- Spacer between two leaf springs where their ends are clamped together. It keeps the leaves from rubbing as they bend 0.25 mm each way at 55 Hz.
- Datum: the ledge on which the leaf ends butt. The ledge stands 2.2 mm out from the seat that the first leaf lies on, and the second leaf must butt on it too.
- Leaves: 22 mm wide, 0.8 mm thick.
- Clamped zone: from the ledge to 16 mm along the leaves, where their free length begins.
- Two M4 screws pass through the pack, 8 mm from the ledge and 11 mm apart across the leaves. They press the pack together.
- Dry indoor use, 4,000 hours a year for five years.
- Needed: 1,200 a year, four in each machine.

Leaves clamped face to face would slide on each other at every stroke and fret. A solid spacer at each clamped end holds them apart along their whole free length.

The ledge limits the thickness. The second leaf starts at 0.8 mm plus the shim, and the ledge is 2.2 mm high, so a shim of 1.4 mm would lift that leaf clear of it. At 0.8 mm the leaf still bears on 0.6 mm of ledge.

The outline is 16 × 22 mm. It fills the clamped zone and ends where the free length begins; a shorter shim would leave the leaves unsupported under the clamp and soften the spring.

The shim carries mostly pressure, so plain DC01 sheet will do. It is laser cut, tumbled so that no burr marks the springs, and zinc plated. Two 4.5 mm holes clear the M4 screws, and the corners have a 1 mm radius.

The model, in FreeCAD:

```python
"""Leaf shim: x runs along the leaves from the shim's middle, 8 mm from the ledge; z starts at the face on the first leaf."""

import FreeCAD as App
import Part
from FreeCAD import Vector

CLEAR = {3: 3.4, 4: 4.5, 5: 5.5}
CORNER_R = 1
DRIVE_W = 22
SHIM_T = 0.8
CLAMP_L = 16
CLAMP_PITCH = 11
SIDES = (-1, 1)

length = CLAMP_L
thickness = SHIM_T

pad = Part.makeBox(length, DRIVE_W, thickness, Vector(-length / 2, -DRIVE_W / 2, 0))
corners = [
    e for e in pad.Edges
    if abs(e.BoundBox.ZLength - thickness) < 1e-4
    and e.BoundBox.XLength < 1e-4
    and e.BoundBox.YLength < 1e-4
]
pad = pad.makeFillet(CORNER_R, corners)

holes = [
    Part.makeCylinder(CLEAR[4] / 2, thickness + 2, Vector(0, s * CLAMP_PITCH / 2, -1))
    for s in SIDES
]
result = pad.cut(holes)
Part.show(result)
```
